Loose 2.5 mm balls run in grooves along both sides of a small sliding jaw. This part shuts one end of the jaw so that they stay in. Datum: the middle of the jaw's end face.
- Jaw end: 8 mm wide, 5 mm high, with M1.6 threads 2 mm to each side of the datum.
- Ball rows: centres 4.4 mm to each side, 0.6 mm below the datum.
- The jaw slides in a channel 9 mm wide. Grooves in its walls, about 2.5 mm high, reach 5.7 mm from the middle at ball height.
- Nothing may stand more than 1.1 mm off the jaw's end, screw heads included.
- Load: only the push of two rows of six balls, 0.063 g each.
- Humid air; 8,000 a year.

A plate only as wide as the jaw ends 4 mm from the middle and misses the ball centres at 4.4 mm. So each side gets a round lobe of 1 mm radius that reaches 5.1 mm. It covers the ball's centre and still runs free inside the groove in the channel wall.

The load is tiny, and 8,000 a year of one flat outline pays for a die: 304 strip, pierced, blanked and tumbled. Stainless needs no coating in humid air.

The screw heads must not stand proud, so the holes are countersunk for M1.6 heads of 3 mm. The countersink takes 0.7 mm, and a thickness of 1 mm leaves a 0.3 mm land under it while staying inside the 1.1 mm allowed.

CAD program (OpenSCAD, mm):

```openscad
// End plate.

$fn = 96;

RAIL_H = 9.5;
CHANNEL_DEPTH = 4.2;
RACE_SINK = 1.8;
JAW_W = 8;
BASE_H = 5;
JAW_LIFT = 0.5;
PLATE_T = 1;
LOBE_R = 1;
LOBE_Y = 4.1;
LOBE_FILLET = 0.5;
PLATE_CORNER_R = 0.2;
PLATE_SCREW_Y = 2;
PLATE_HOLE_D = 2.2;
PLATE_SINK_D = 3.6;
FLOOR_H = RAIL_H - CHANNEL_DEPTH;
RACE_H = RAIL_H - RACE_SINK;
JAW_RACE_H = RACE_H - FLOOR_H - JAW_LIFT;
SIDES = [-1, 1];
eps = 0.01;

// The jaw's end with a lobe over each ball row; origin between the screws.
module plate_outline() {
    lobe_z = JAW_RACE_H - BASE_H / 2;
    offset(r = -LOBE_FILLET) offset(delta = LOBE_FILLET) union() {
        offset(r = PLATE_CORNER_R)
            square([JAW_W - 2 * PLATE_CORNER_R, BASE_H - 2 * PLATE_CORNER_R], center = true);
        for (s = SIDES)
            translate([s * LOBE_Y, lobe_z]) circle(r = LOBE_R);
    }
}

// Countersunk screw hole, 90 degree head, through the plate.
module screw_hole() {
    sink_depth = (PLATE_SINK_D - PLATE_HOLE_D) / 2;
    translate([0, 0, -eps])
        cylinder(d = PLATE_HOLE_D, h = PLATE_T + 2 * eps);
    translate([0, 0, PLATE_T - sink_depth])
        cylinder(r1 = PLATE_HOLE_D / 2, r2 = PLATE_SINK_D / 2 + eps, h = sink_depth + eps);
}

difference() {
    linear_extrude(height = PLATE_T) plate_outline();
    for (s = SIDES)
        translate([s * PLATE_SCREW_Y, 0, 0]) screw_hole();
}
```
